Four equal posts hold a suction bar's carrier plate 70 mm below the adapter plate on a robot's flange, leaving room for air lines between. From the flange's axis they stand at (±30, ±26) mm. Both plates are 10 mm thick, and an M6 x 20 screw comes through each into the post's end. Four more M6 screws, with heads 10 mm across, lie under the adapter plate at (±17.7, ±17.7). They are tightened once the posts are on, so the posts mustn't cover them. Together the four take up to 360 N in any direction. Coiled lines may wrap round them as the tool turns. With 400 robots a year, that makes 1,600 posts.

The neighbouring screw heads limit the thickness. From a post's centre to the nearest head's centre is 14.9 mm, and the head takes 5 of that. A post 18 mm across leaves 0.9 mm; one of 20 mm would foul the head.

Eighteen is ample for the load. Sideways, each post takes 90 N, and held at both ends it bends by 90 x 35 = 3,150 N mm, or about 5.5 MPa in the plain rod. Aluminium 6061-T6 therefore does, and it spares the payload.

Each post is a plain round bar, turned to 70 mm, so that all four stand equal and the plates lie parallel. A round surface is also kind to the lines that wrap round it. Both ends are tapped M6, 14 mm deep. The screws reach in 10 mm, so they never touch the bottom. The edges have a small chamfer.

The part in CadQuery (millimetres):

```python
"""Post, drawn about its own axis, not the flange's; z = 0 is its lower end, on the carrier plate."""

import math
import cadquery as cq

PITCH = 1
TAP_DRILL = 5
LEAD_IN = 0.5
POST_D = 18
POST_LENGTH = 70
TAP_D = 6
TAP_DEPTH = 14


def point_length(d):
    return d / 2 * math.tan(math.radians(20))


r, core = TAP_D / 2, TAP_DRILL / 2
drill_depth = TAP_DEPTH + 3 * PITCH  # How deep the drill's full diameter goes.

tap = (
    cq.Workplane("XZ")
    .polyline([
        (0, 0),
        (r, 0),
        (r, -TAP_DEPTH),
        (core, -TAP_DEPTH),
        (core, -drill_depth),
        (0, -drill_depth - point_length(TAP_DRILL)),
    ])
    .close()
    .revolve(360, (0, 0, 0), (0, 1, 0))
)

post = (
    cq.Workplane("XY")
    .circle(POST_D / 2)
    .extrude(POST_LENGTH)
    .faces("<Z or >Z")
    .edges()
    .chamfer(LEAD_IN)
    .cut(tap.rotate((0, 0, 0), (1, 0, 0), 180))
    .cut(tap.translate((0, 0, POST_LENGTH)))
)

result = post
```
